Between the two rings of a greased ball slewing bearing, a 3 mm gap must be closed at both ends by the same seal, two per drive and 1,200 a year, which keeps water or dirty gear grease out of the raceway but lets its surplus grease escape. The seal sits in a groove of the turning outer ring, 3 mm wide and 4.5 mm deep in a 343 mm bore, and runs at up to 2.3 rpm on a flat end face of the fixed inner ring, which is smooth from 162 to 167.5 mm radius and lies 3 mm axially from the groove's middle, on the raceway side. At the tighter end it has 6 mm of height above that face and must stay outside 162 mm radius; it works outdoors at -20 to +70 °C in NLGI 2 grease.

One lip has to act as a seal one way and a valve the other. It therefore slopes from the groove inward and down to the running face, covering the gap. Pressure from outside pushes it shut, while surplus grease from the raceway comes up under it and lifts it.

Nitrile rubber withstands the grease, and is flexible enough to fold through the 343 mm bore into its groove. The ring is compression moulded. Its lip ends in a flat 1 mm wide, so the mould has no feather edge to fill.

The foot is 3.4 mm thick for a 3 mm groove, a squeeze of 0.4 / 3.4 = 12%, and is 0.4 mm too large in radius for the groove's bottom. This grip makes it turn with the outer ring. Drawn free, the lip reaches 1.2 mm past the running face, so it is bent when fitted and stays in contact as it wears. Its 165 mm radius leaves 3 mm for bending inward.

The part in CadQuery (millimetres):

```python
"""Inner seal, as it lies at the end away from the drive's base; the other is turned over. z = 0 is the base face, and the running face is at INNER_Z."""

import cadquery as cq

INNER_Z = 63
GEAR_BORE_R = 171.5
SQUEEZE = 0.4
INNER_PRELOAD = 1.2
INNER_LIP_R = 165
INNER_SEAL_DEPTH, INNER_SEAL_W, INNER_SEAL_Z = 4.5, 3, 66  # groove in the gear ring


def turned(section):
    """The ring or shaft that a section of (r, z) corners sweeps about z."""
    return cq.Workplane("XZ").polyline(section).close().revolve(360, (0, 0), (0, 1))


def inner_seal_section():
    """A foot in the gear ring's groove, with a lip on the inner ring: water, or the gear case's grease, shuts it, and the raceway's surplus lifts it."""
    foot, lip = GEAR_BORE_R + INNER_SEAL_DEPTH + SQUEEZE, INNER_Z - INNER_PRELOAD
    low, high = INNER_SEAL_Z - INNER_SEAL_W / 2 - SQUEEZE / 2, INNER_SEAL_Z + INNER_SEAL_W / 2 + SQUEEZE / 2
    return [(foot, low), (foot, high), (GEAR_BORE_R - 1, high), (INNER_LIP_R, lip + 1.5), (INNER_LIP_R, lip), (INNER_LIP_R + 1, lip), (GEAR_BORE_R - 2, low + 0.7), (GEAR_BORE_R - 0.5, low)]


result = turned(inner_seal_section())
```
